The upper end of a robot's hollow lower arm is open, so that the joint's screws can be reached. This part closes it and carries the cable conduit's swivelling elbow.

The arm's round end is cut at a 17° slant, which makes the milled seat an ellipse, 314 wide by 328 high, round an opening of 256 by 268. From its centre, eight M6 threads stand at (±144, 0), (0, ±150.6) and (±101.8, ±106.5). A 1 mm rubber gasket lies between.

The conduit elbow sits 58 mm below the centre. Its loose flange, 106 wide, 80 high and 8 thick, takes four M6 screws at ±45 and ±29. The elbow turns on a 75 mm bead at the back of that flange, and this part must keep the bead in. The leads need a 62 mm passage.

The only load is the conduit's tug as the arm swings. Coolant splashes it. Build 40 a year.

Seat, gasket and conduit flange are all flat, so a flat plate does the job. Laser-cut S235 needs no tooling at 40 a year, and powder coating protects it from coolant.

The plate is an ellipse of 306 × 320 mm and stays about 4 mm inside the edge of the slanted seat. Eight clearance holes match the arm's threads.

The conduit's screws decide the thickness. Nuts behind the plate could not be held once it is on, so the four M6 threads are cut in the plate itself. At 6 mm they engage over one full screw diameter.

The passage is exactly 62 mm. The elbow's 75 mm bead therefore rests on 6.5 mm of plate all round and stays captive under its flange, yet can still turn.

The model, in CadQuery:

```python
"""Elbow cap."""

import math
import cadquery as cq

CLEARANCE = {6: 6.6}
FITTING_HOLES = [(x, y) for x in (-45, 45) for y in (-29, 29)]
FITTING_BORE = 62
TILT, CAP_R, SCREW_R = 17, 153, 144
CAP_T, CAP_SCREWS = 6, 8
CAP_OUTLET_3 = -58


def polar(r, angle):
    return r * math.cos(math.radians(angle)), r * math.sin(math.radians(angle))


def cap_points():
    ring = [polar(SCREW_R, 360 * k / CAP_SCREWS) for k in range(CAP_SCREWS)]
    return [(x, y / math.cos(math.radians(TILT))) for x, y in ring]


blank = (
    cq.Workplane("XY")
    .ellipse(CAP_R, CAP_R / math.cos(math.radians(TILT)))
    .extrude(CAP_T)
)

holes = (
    cq.Workplane("XY")
    .pushPoints(cap_points())
    .circle(CLEARANCE[6] / 2)
    .pushPoints([(0, CAP_OUTLET_3)])
    .circle(FITTING_BORE / 2)
    .pushPoints([(x, CAP_OUTLET_3 + y) for x, y in FITTING_HOLES])
    .circle(6 / 2)  # M6, tapped through
    .extrude(CAP_T)
)

result = blank.cut(holes)
```
